We need the last gear of a hobby servo together with its output shaft, 100,000 a year, greased inside and exposed at the tip. Heights are from the underside of its teeth.

- Driven by a 13-tooth pinion, module 0.5, 20°, shift +0.4, at 11.5 mm centres on the side opposite the key's offset at mid travel, with teeth from −0.2 to 4.7. Tooth force at stall is 241 N (1.99 N m).
- A wheel of 14.9 mm on that pinion's axis turns at 4.7 to 6.9.
- Lower bearing, 6 x 13 x 3.5, from −0.5 to 3: its outer ring turns with the gear, its bore sits on a fixed post.
- Upper bearing, 6 x 10 x 3, from 7.5 to 10.5.
- Arms fit a standard 25-tooth spline, 5.9 mm across, from 11.5 to 15.5, with an M3 screw. They add 100 N at the tip.
- A sensor key, 3.7 x 4.7 x 1.8 mm, offset 0.5 mm, sits above the post.
- Fixed stops, 105° each way from the key's offset, have round seats of 1.25 mm radius, 6.1 mm from the axis, at 4.5 to 7.4.

A spline of 25 teeth on 5.9 mm has a module of 0.24, too fine for a module 0.3 hob. The gear also needs a stop pin on its face and an off-centre blind pocket. Metal injection moulding forms all of these at once. Stainless 420 then hardens for the teeth and resists rust at the tip. The bearing seats are ground and the M3 hole is tapped.

The centre distance gives 33 teeth. At 4.2 mm width, root stress is about 3.5 x 241 / (4.2 x 0.5) = 400 MPa.

The lower bearing sits 3 mm deep inside the wheel, almost in line with the tooth force. That leaves 0.93 mm of rim below the tooth roots. The upper journal is 5.99 mm, so its bearing slides on. The 7 mm hub below it clears the neighbouring wheel by 0.5 mm.

The stop pin is 2.5 mm thick and fills the round seats. Stall puts 326 N on it, centred 1.45 mm above the wheel, or about 290 MPa in bending at its root.

The model, in FreeCAD:

```python
"""Output gear."""

import FreeCAD as App
import Part
from FreeCAD import Vector
from math import acos, cos, degrees, pi, radians, sin, tan

DRAFT = 0.6  # degrees, on the hub and the stop pin; teeth, spline and key pocket are straight
CHAMFER, BREAK = 0.2, 0.1  # on small spigots, and on turned edges
PRESSURE_ANGLE = 20


class Gear:
    """An involute spur gear: shift in modules, backlash in mm."""

    def __init__(self, module, teeth, shift, backlash=0):
        self.module = module
        self.teeth = teeth
        self.shift = shift
        self.backlash = backlash

    @property
    def tip_d(self):
        return self.module * (self.teeth + 2 + 2 * self.shift)

    @property
    def root_d(self):
        return self.module * (self.teeth - 2.5 + 2 * self.shift)

    def half_tooth(self, radius):
        """Half the angle that a tooth takes up at this radius."""
        alpha, pitch_d = radians(PRESSURE_ANGLE), self.module * self.teeth
        there = acos(min(pitch_d * cos(alpha) / 2 / radius, 1))
        thickness = self.module * (pi / 2 + 2 * self.shift * tan(alpha)) - self.backlash
        return degrees(thickness / pitch_d + tan(alpha) - alpha - tan(there) + there)


ROOT_ROUND = 0.35  # height of the round root, in modules
OVERCUT = 0.02  # the tooth spaces run out this far past a turned blank
SHIFT = 0.4  # keeps the small pinions free of undercut; the wheels carry the backlash
OUTPUT_WHEEL = Gear(0.5, 33, -SHIFT, 0.05)
DECK_Z = 24.2
WHEEL_1_T = 1
WHEEL_2_T = 1.8
OUTPUT_T = 4.2
GEAR_PLAY = 0.2
GEAR_GAP, PINION_OVER = GEAR_PLAY + 0.3, 0.2  # between gears that overlap; the third pinion reaches past its wheel
WHEEL_1_Z = DECK_Z + 0.3
WHEEL_2_Z = WHEEL_1_Z + WHEEL_1_T + GEAR_GAP
PINION_3_Z = WHEEL_2_Z + WHEEL_2_T + GEAR_GAP
OUTPUT_Z = PINION_3_Z + PINION_OVER
SPLINE_TEETH, SPLINE_D, SPLINE_ROOT_D, SPLINE_LAND = 25, 5.9, 5.3, 0.1  # standard 25-tooth servo spline
SPLINE_TOP, SPLINE_CHAMFER = 44, 0.35
SPLINE_L = 4.8  # its lowest 0.8 mm lies below the arm
ARM_SCREW_D, ARM_SCREW_DRILL, ARM_SCREW_SINK = 3, 2.5, 3.4  # M3 for the arm screw
ARM_THREAD_L, ARM_HOLE_L = 5.5, 7.5
HUB_D = 7  # shoulder under the upper bearing
BEARING_BORE = 6
LOWER_BEARING_D = 13
LOWER_RING_T = 0.9
RING_PRESS, RING_PLAY = 0.01, 0.01  # the lower outer ring turns under the load and sits in an M6 seat; both inner rings slide on
UPPER_BEARING_Z = 35.9
RECESS_DEPTH, RELIEF_DEPTH = 3, 3.2  # seat of the lower bearing, and the relief over its inner ring
KEY_W = 3.7
KEY_OFFSET = 1
KEY_POCKET = 1.9
STOP_D, STOP_H, STOP_RADIUS = 2.5, 2.6, 6.1  # stop pin, moulded on the wheel
SLOPE = tan(radians(DRAFT))


def polar(radius, angle, z=0):
    return Vector(radius * cos(radians(angle)), radius * sin(radians(angle)), z)


def polygon(points):
    return Part.Face(Part.makePolygon(points + points[:1]))


def turned(corners):
    """A solid of revolution about Z from its corners (radius, z)."""
    profile = polygon([Vector(r, 0, z) for r, z in corners])
    return profile.revolve(Vector(0, 0, 0), Vector(0, 0, 1), 360)


def seat(d, mouth, floor, lead_in):
    """A short, straight seat with a chamfered mouth."""
    way = 1 if floor > mouth else -1
    return turned([(0, mouth), (d / 2 + lead_in, mouth), (d / 2, mouth + way * lead_in), (d / 2, floor), (0, floor)])


def flank(points):
    curve = Part.BSplineCurve()
    curve.interpolate(points)
    return curve.toShape()


def toothed(gear, tip_d=None):
    """Outline of a gear with rounded roots and a tooth on +x."""
    tip, root, pitch = (tip_d or gear.tip_d) / 2, gear.root_d / 2, 360 / gear.teeth
    start = max(root + ROOT_ROUND * gear.module, gear.module * gear.teeth * cos(radians(PRESSURE_ANGLE)) / 2)
    radii = [start + (tip - start) * (k / 4) ** 1.5 for k in range(5)]
    rising, falling = ([polar(r, side * gear.half_tooth(r)) for r in radii] for side in (-1, 1))
    tooth = [
        flank(rising),
        Part.Arc(rising[-1], Vector(tip, 0, 0), falling[-1]).toShape(),
        flank(falling[::-1]),
        Part.Arc(falling[0], polar(root, pitch / 2), polar(start, pitch - gear.half_tooth(start))).toShape(),
    ]
    edges = [edge.rotated(Vector(0, 0, 0), Vector(0, 0, 1), k * pitch) for k in range(gear.teeth) for edge in tooth]
    return Part.Face(Part.Wire(edges))


def spline_outline(z):
    """Corners of the spline's V-shaped teeth, with a land at tip and root."""
    pitch, land = 360 / SPLINE_TEETH, degrees(SPLINE_LAND / SPLINE_D)
    tooth = [(SPLINE_ROOT_D, land - pitch / 2), (SPLINE_D, -land), (SPLINE_D, land), (SPLINE_ROOT_D, pitch / 2 - land)]
    return [polar(d / 2, k * pitch + a, z) for k in range(SPLINE_TEETH) for d, a in tooth]


def key_outline(width):
    r = width / 2
    return Part.Face(Part.Wire([
        Part.Arc(Vector(r, KEY_OFFSET, 0), Vector(0, KEY_OFFSET + r, 0), Vector(-r, KEY_OFFSET, 0)).toShape(),
        Part.LineSegment(Vector(-r, KEY_OFFSET, 0), Vector(-r, 0, 0)).toShape(),
        Part.Arc(Vector(-r, 0, 0), Vector(0, -r, 0), Vector(r, 0, 0)).toShape(),
        Part.LineSegment(Vector(r, 0, 0), Vector(r, KEY_OFFSET, 0)).toShape(),
    ]))


def output_profile():
    """Corners (radius, z) of the output gear, from the spline's end to the underside of the wheel."""
    top, spline, journal = SPLINE_TOP - OUTPUT_Z, SPLINE_D / 2, (BEARING_BORE - RING_PLAY) / 2
    shoulder, wheel = UPPER_BEARING_Z - OUTPUT_Z, OUTPUT_WHEEL.tip_d / 2
    return [(spline - SPLINE_CHAMFER, top), (spline, top - SPLINE_CHAMFER), (spline, top - SPLINE_L), (journal, top - SPLINE_L - CHAMFER),
            (journal, shoulder), (HUB_D / 2, shoulder), (HUB_D / 2 + (shoulder - OUTPUT_T) * SLOPE, OUTPUT_T), (wheel, OUTPUT_T), (wheel, 0)]


top = SPLINE_TOP - OUTPUT_Z
gear = turned([(0, top)] + output_profile() + [(0, 0)])

wheel = toothed(OUTPUT_WHEEL, OUTPUT_WHEEL.tip_d + OVERCUT).extrude(Vector(0, 0, OUTPUT_T))
gear = gear.cut(Part.makeCylinder(OUTPUT_WHEEL.tip_d, OUTPUT_T).cut(wheel))

spline = polygon(spline_outline(top - SPLINE_L)).extrude(Vector(0, 0, SPLINE_L))
gear = gear.cut(Part.makeCylinder(SPLINE_D, SPLINE_L, Vector(0, 0, top - SPLINE_L)).cut(spline))

# Tapped hole for the arm screw
point = ARM_SCREW_DRILL / 2 / tan(radians(59))
gear = gear.cut(turned([
    (0, top), (ARM_SCREW_SINK / 2, top), (ARM_SCREW_D / 2, top - (ARM_SCREW_SINK - ARM_SCREW_D) / 2), (ARM_SCREW_D / 2, top - ARM_THREAD_L),
    (ARM_SCREW_DRILL / 2, top - ARM_THREAD_L), (ARM_SCREW_DRILL / 2, top - ARM_HOLE_L), (0, top - ARM_HOLE_L - point)]))

# Seat of the lower bearing, key pocket and stop pin
gear = gear.cut(seat(LOWER_BEARING_D - RING_PRESS, 0, RECESS_DEPTH, BREAK))
gear = gear.cut(Part.makeCylinder(LOWER_BEARING_D / 2 - LOWER_RING_T, RELIEF_DEPTH))
gear = gear.cut(key_outline(KEY_W).extrude(Vector(0, 0, RELIEF_DEPTH + KEY_POCKET)))
pin = Part.makeCone(STOP_D / 2 + STOP_H * SLOPE, STOP_D / 2, STOP_H, Vector(0, STOP_RADIUS, OUTPUT_T))
gear = gear.fuse(pin).removeSplitter()

result = gear
Part.show(result)
```
